- Joins the two side plates of a claw's jaw and forms the surface between them that touches the opponent.
- Datum: the middle of the part. The plates' inner faces are 20 mm to each side.
- Each plate is 2 mm thick, with three 2.2 mm holes in a row along the jaw, 7.7 mm apart, centred on the datum. M2x6 screws come from outside.
- Only one plate is driven. This part passes the other its share: up to 17 N at the jaw's tip, 78 mm away at the upper position.
- The plates are as little as 11 mm wide here, so the part must stay slim across the row.
- Hard knocks, dry, indoors.
- Yearly need: 320.

Three screws in a row at each end make the two plates act as one jaw. The moment to pass on is 17 N × 78 mm = 1.3 N m. Over the outer screws, 15.4 mm apart, that is about 86 N across each. With 4 mm engaged, the screw bears on the acetal with 86 / (2 × 4) = 11 MPa, which it can carry.

So the block is acetal: light at the end of an arm, tough under knocks, and tapped directly without inserts. It is routed from plate, 6 mm thick, which leaves 2 mm of wall on each side of a thread. The holes are 6.5 mm deep, so the screws don't bottom. They are drilled in a jig from both ends.

The block is 40 mm long between the plates and 22 mm along the jaw, so 3.3 mm of material stays beyond the outer screw centres. Its middle is set 3 mm to one side as a shallow chevron with rounded corners. The ends stay straight, where they meet the plates.

The model, in CadQuery:

```python
"""Jaw block. A chevron between the two plates of a jaw: x through the claw, y along the jaw."""

import cadquery as cq

M2 = 2.0
HOLE_DEPTH = 6.5
HORN_FACE = 20
JAW_BLOCK, JAW_BLOCK_PITCH, JAW_BLOCK_DIP = (6, 2 * HORN_FACE, 22), 7.7, 3

thick, span, long = JAW_BLOCK
half = [
    (0, -long / 2 - JAW_BLOCK_DIP),
    (12, -long / 2),
    (span / 2, -long / 2),
    (span / 2, long / 2),
    (12, long / 2),
    (0, long / 2 - JAW_BLOCK_DIP),
]
block = (
    cq.Workplane("XY")
    .polyline(half)
    .mirrorY()
    .extrude(thick / 2, both=True)
    .edges("|Z")
    .edges(cq.selectors.BoxSelector((-13, -long, -thick), (13, long, thick)))
    .fillet(4)
)

holes = (
    cq.Workplane("YZ", origin=(span / 2, 0, 0))
    .rarray(JAW_BLOCK_PITCH, 1, 3, 1)
    .circle(M2 / 2)
    .extrude(-HOLE_DEPTH)
)

result = block.cut(holes).cut(holes.mirror("YZ"))
```
